A rider turns this grip with bare or gloved fingers to set a bicycle's quick release. It surrounds a steel insert that carries the thread and all the clamping force, and has to turn with it. From the grip's frame-side face, the insert is 16.5 mm across up to 1.4 mm, 12.5 mm up to 5 mm, then narrows over 1 mm to a stem of 8 mm that ends at 10.5 mm. The 5 mm rod comes through the stem and, on thin frames, can stand out some 17 mm from the same face, so its way must stay open. The grip lives in rain, mud and sunlight. 200,000 are needed each year.

Only finger torque reaches the grip, so black PA6 is strong enough, and moulding it straight over the insert can join the two without a further operation. On a smooth, round insert that only narrows outward, though, nothing but the plastic's shrinkage, about 1%, would keep the grip from slipping round or pulling off, and soaked PA6 swells by 2% or more. So the insert's designer is asked for a diamond knurl 0.4 mm deep on the 12.5 mm length, its crests at 12.5 mm, for the plastic to fill. Even if the plastic swells by 3%, it lifts by only 2% of the 6.25 mm radius, or 0.13 mm, and stays in the knurl. A collar 19.6 mm across and 4 mm long covers the insert's flange with 1.5 mm of plastic. Behind it the body drops to a waist of 11.5 mm, 1.75 mm over the stem, and tapers to 10 mm at the tip, 15.5 mm from the face. Four ribs up to 1.6 mm thick stand out from the waist, 14.6 mm across near the outer end, and give the fingers something to push on without a thick body. The hole past the insert is 5.5 mm and widens slightly to the end, so the rod can come through and the core pin can be drawn. The outside narrows from the face, so the mould parts there. Parallel flanks on the ribs would drag along some 11 mm of the draw, so they have half a degree of draft a side, from 1.6 mm thick at the collar to 1.4 mm at the tip.

The model, in FreeCAD:

```python
"""Adjusting nut."""

import FreeCAD as App
import Part
from FreeCAD import Vector

ROD_HOLE = 5.5
NUT_D = 19.6
NUT_COLLAR = 4
NUT_L = 15.5
NUT_WAIST_D, NUT_WAIST, NUT_TIP_D = 11.5, 7.3, 10
RIBS, RIB_T, RIB_TIP_T, RIB_KNEE = 4, 1.6, 1.4, (7.3, 12.5)
INSERT_D, INSERT_RIM, INSERT_CUP_D, INSERT_CUP, INSERT_STEM_D, INSERT_L = 16.5, 1.4, 12.5, 5, 8, 10.5


def face(points):
    """A flat face with straight sides through the points."""
    return Part.Face(Part.makePolygon(points + points[:1]))


def turned(corners):
    """A solid of revolution about Z from (radius, height) corners."""
    profile = face([Vector(x, 0, z) for x, z in corners])
    return profile.revolve(Vector(0, 0, 0), Vector(0, 0, 1), 360)


def round_rim(shape, height, radius):
    """Fillet the circular edge centred on Z at the given height."""
    centre = Vector(0, 0, height)
    edges = [e for e in shape.Edges if e.CenterOfMass.distanceToPoint(centre) < 1e-4]
    return shape.makeFillet(radius, edges)


r, tip = NUT_D / 2, NUT_TIP_D / 2
outside = turned([(0, 0), (r, 0), (r - 0.15, NUT_COLLAR), (NUT_WAIST_D / 2, NUT_WAIST), (tip, NUT_L), (0, NUT_L)])
outside = round_rim(outside, NUT_COLLAR, 1)
outside = round_rim(outside, NUT_WAIST, 0.6)
outside = round_rim(outside, NUT_L, 0.8)

# Seat of the insert, drawn to the crests of its knurl, with the rod's hole above it
inside = turned([
    (0, 0), (INSERT_D / 2, 0), (INSERT_D / 2, INSERT_RIM), (INSERT_CUP_D / 2, INSERT_RIM), (INSERT_CUP_D / 2, INSERT_CUP),
    (INSERT_STEM_D / 2, INSERT_CUP + 1), (INSERT_STEM_D / 2, INSERT_L),
    (ROD_HOLE / 2, INSERT_L), (ROD_HOLE / 2 + 0.05, NUT_L), (0, NUT_L),
])

# The ribs thin from the collar to the tip, half a degree a side, to leave the mould
flanks = face([
    Vector(0, y, z)
    for y, z in [(-RIB_T / 2, 0), (RIB_T / 2, 0), (RIB_T / 2, NUT_COLLAR), (RIB_TIP_T / 2, NUT_L), (-RIB_TIP_T / 2, NUT_L), (-RIB_T / 2, NUT_COLLAR)]
]).extrude(Vector(r, 0, 0))
rib = face([
    Vector(x, -RIB_T, z)
    for x, z in [(r - 2, NUT_COLLAR - 1), (r - 0.4, NUT_COLLAR - 1), (r - 0.45, NUT_COLLAR), RIB_KNEE, (tip - 0.3, NUT_L - 0.5), (tip - 0.3, NUT_WAIST)]
]).extrude(Vector(0, 2 * RIB_T, 0)).common(flanks)

nut = outside.cut(inside)
for k in range(RIBS):
    nut = nut.fuse(rib.rotated(Vector(0, 0, 0), Vector(0, 0, 1), k * 360 / RIBS))

result = nut.removeSplitter()
Part.show(result)
```
